Job: turn a gear motor's steady 10 rpm into the side-to-side sweep of a table tennis ball launcher. Distances are from the gearbox's face, along the shaft, which points down.
- Shaft: 6 mm, 5.5 mm across its flat, ending at 14 mm. The flat runs from 3 mm to the end.
- Keep clear of the motor's bracket, which ends at 5.5 mm except for three screw posts. These reach 20.5 mm and stand at least 21 mm from the shaft's axis.
- Link: a flat bar with a 6.26 mm eye, 2.6 mm thick, lying between 16.2 and 18.8 mm. Its eye must circle 8 mm from the shaft's axis, and this part must keep the link from rising toward the motor.
- The motor is lowered with this part already on it, and the link's eye is then only roughly in place.
- Force from the link: 27 N at most, or 0.22 N m on the shaft.
- No screw or glue on the shaft. 20,000 a year.

With no screw allowed, the crank grips the shaft by its own bore. Acetal suits both this press fit and the pin that turns in the link. The core forms the hub and bore, the cavity the pin.

The bore is 5.91 mm with a matching flat and grips the last 8 mm of shaft. Only half of the flat presses at a time, so 0.22 N m gives about 35 MPa at its edge. The hub is 10.4 mm across at its mouth, which lies at 6 mm, just clear of the bracket. A 45° lead-in starts it on the shaft.

A 3 mm web carries the 6 mm pin at 8 mm throw. Its face at 16 mm lies just over the link and keeps it down. The pin is 6 mm long and ends in a 1.7 mm cone, which finds the eye as the motor is lowered. A 2.2 mm core hole thins the pin's root to a 1.9 mm wall, close to the other sections.

The part in FreeCAD (millimetres):

```python
"""Crank. On the gear motor's shaft: z counts from the gearbox's face. Its pin ends in a cone, which finds the link's eye as the drive is lowered."""

import math
import FreeCAD as App
import Part
from FreeCAD import Vector

DRAFT = 0.7
THROW = 8
PIN_D, LINK_Z, LINK_ROOM = 6, 82, 3
CRANK_PIN_L = 6
CRANK_GRIP = 8
SWING_MOTOR_Z = 101
GEAR_SHAFT = 6  # output shaft's diameter
GEAR_OUT = 14  # shaft beyond the mounting face
GEAR_FLAT = 5.5  # shaft across its flat
FLAT = GEAR_FLAT - GEAR_SHAFT / 2  # from the shaft's axis to its flat


def tan(degrees):
    return math.tan(math.radians(degrees))


def post(at, root, tip, d, draft=DRAFT):
    """A drafted round boss, or the pin that cores a hole: d across at height tip."""
    height = abs(tip - root)
    return Part.makeCone(d / 2 + height * tan(draft), d / 2, height,
                         Vector(at[0], at[1], root), Vector(0, 0, tip - root))


face, mouth, bore = SWING_MOTOR_Z - LINK_Z - LINK_ROOM, GEAR_OUT - CRANK_GRIP, GEAR_SHAFT - 0.09

# for the 6 mm D shaft: 0.09 tight; 0.22 N m puts about 35 MPa on the edge of its flat
seat = Part.makeCylinder(bore / 2, GEAR_OUT - mouth, Vector(0, 0, mouth))
seat = seat.cut(Part.makeBox(bore, bore, GEAR_OUT - mouth + 2, Vector(FLAT - 0.04, -bore / 2, mouth - 1)))
seat = seat.fuse(post((0, 0), mouth, mouth + 0.7, GEAR_SHAFT - 1.1, 45))

# the arm is round at the pin; its square end lies inside the boss
r = 9.6 / 2
a, b = Vector(0, r, face), Vector(-THROW, r, face)
c, d = Vector(-THROW, -r, face), Vector(0, -r, face)
arm = Part.Face(Part.Wire([
    Part.LineSegment(a, b).toShape(),
    Part.Arc(b, Vector(-THROW - r, 0, face), c).toShape(),
    Part.LineSegment(c, d).toShape(),
    Part.LineSegment(d, a).toShape(),
])).extrude(Vector(0, 0, -3))

pin = Part.makeCylinder(PIN_D / 2, CRANK_PIN_L, Vector(-THROW, 0, face))
pin = pin.makeChamfer(1.7, [e for e in pin.Edges if abs(e.CenterOfMass.z - face - CRANK_PIN_L) < 1e-4])

crank = post((0, 0), face, mouth, 10.4).fuse(arm).fuse(pin).removeSplitter()
crank = crank.cut(seat)
crank = crank.cut(post((-THROW, 0), face - 3, face + LINK_ROOM, 2.2))

result = crank.removeSplitter()
Part.show(result)
```
